- Braces one side of a flipper robot's welded frame between the arm hinge's post and the spine. Two a year, left and right.
- Datum: axle x = 0, floor z = 0. The post's front face is at x = -285; the brace meets it centred at z = 278. The spine's top is at z = 62; the brace falls toward it at 23°.
- Post and spine are 30 mm wide, centred 73 mm from the robot's centreline.
- 30 mm ties land on its top and underside, and a 20 mm round stay on its outer side.
- On the left, a gas manifold hangs on the outer side by two M6 screws, 334 and 458 mm down the brace from the post. They are driven from the inner side.
- Load: 13 kN along it at the highest gas pressure.

Ties arrive from above and below and a manifold bolts to the side, so flat faces matter: 30 x 30 mm S355 tube, 2 mm wall. At the manifold's holes about 178 mm² remains, and 13 kN gives 73 MPa there.

The upper end is a plain saw cut at 23°. The foot has to lie flat on the spine, 67° away from a square cut, which is too flat for the saw. So the tube is cut square first, then laid on its side and milled. The square cut leaves a blunt toe 4 mm high, where the top wall keeps its full 2 mm and the weld fills the 2 mm gap under it, instead of a feather edge that would burn away in welding.

Each manifold screw passes through an 11 mm hole in the inner wall and clamps only the outer wall, through a 6.6 mm hole. Tightening it cannot crush the tube. Both sides get the same drilled piece.

The part in OpenSCAD (millimetres):

```openscad
/*
Diagonal. Ties the hinge to the spine. Its foot is too flat for the saw and is milled. The manifold's screws pass through one wall and clamp the other.

Drawn along x, down the brace, from the middle of its upper end, which is at x = -285, z = 278 in the robot. y points to the robot's left, z squarely out of the brace's top.
*/

$fn = 96;

CLEAR_6 = 6.6;  // clearance hole
TUBE = 30;
TUBE_R = 4;
WALL = 2;
BASE_Z = 12;
SPINE_H = 50;
SPINE_TOP = BASE_Z + SPINE_H;
DIAGONAL_Z = 278;
DIAGONAL_SLOPE = 23;
DIAGONAL_TOE = 4;
MANIFOLD_AT = 268;
MANIFOLD_BOLTS = [66, 190];
HEAD_WAY_D = 11;

DIAGONAL_L = (DIAGONAL_Z - SPINE_TOP) / sin(DIAGONAL_SLOPE);
DIAGONAL_CUT_L = DIAGONAL_L + (TUBE / 2 - DIAGONAL_TOE) / tan(DIAGONAL_SLOPE);  // sawn square here; the foot is milled

module rounded_square(size, r) {
    offset(r) square(size - 2 * r, center = true);
}

// Square tube along x, longer than the brace at both ends.
module tube() {
    translate([-TUBE, 0, 0])
        rotate([90, 0, 90])
            linear_extrude(DIAGONAL_CUT_L + 2 * TUBE)
                difference() {
                    rounded_square(TUBE, TUBE_R);
                    rounded_square(TUBE - 2 * WALL, TUBE_R - WALL);
                }
}

// The brace seen from its side: bevelled upper end, square saw cut and milled foot.
module side_profile() {
    polygon([
        [-TUBE * tan(DIAGONAL_SLOPE), TUBE],
        [TUBE * tan(DIAGONAL_SLOPE), -TUBE],
        [DIAGONAL_L - TUBE / tan(DIAGONAL_SLOPE), -TUBE],
        [DIAGONAL_CUT_L, TUBE / 2 - DIAGONAL_TOE],
        [DIAGONAL_CUT_L, TUBE]
    ]);
}

// Holes in one wall only, on the left (way = 1) or the right (way = -1).
module manifold_holes(d, way) {
    for (x = MANIFOLD_BOLTS)
        translate([MANIFOLD_AT + x, way * TUBE / 2, 0])
            rotate([90, 0, 0])
                cylinder(d = d, h = 4 * WALL, center = true);
}

difference() {
    intersection() {
        tube();
        rotate([90, 0, 0])
            linear_extrude(2 * TUBE, center = true)
                side_profile();
    }
    manifold_holes(CLEAR_6, 1);
    manifold_holes(HEAD_WAY_D, -1);
}
```
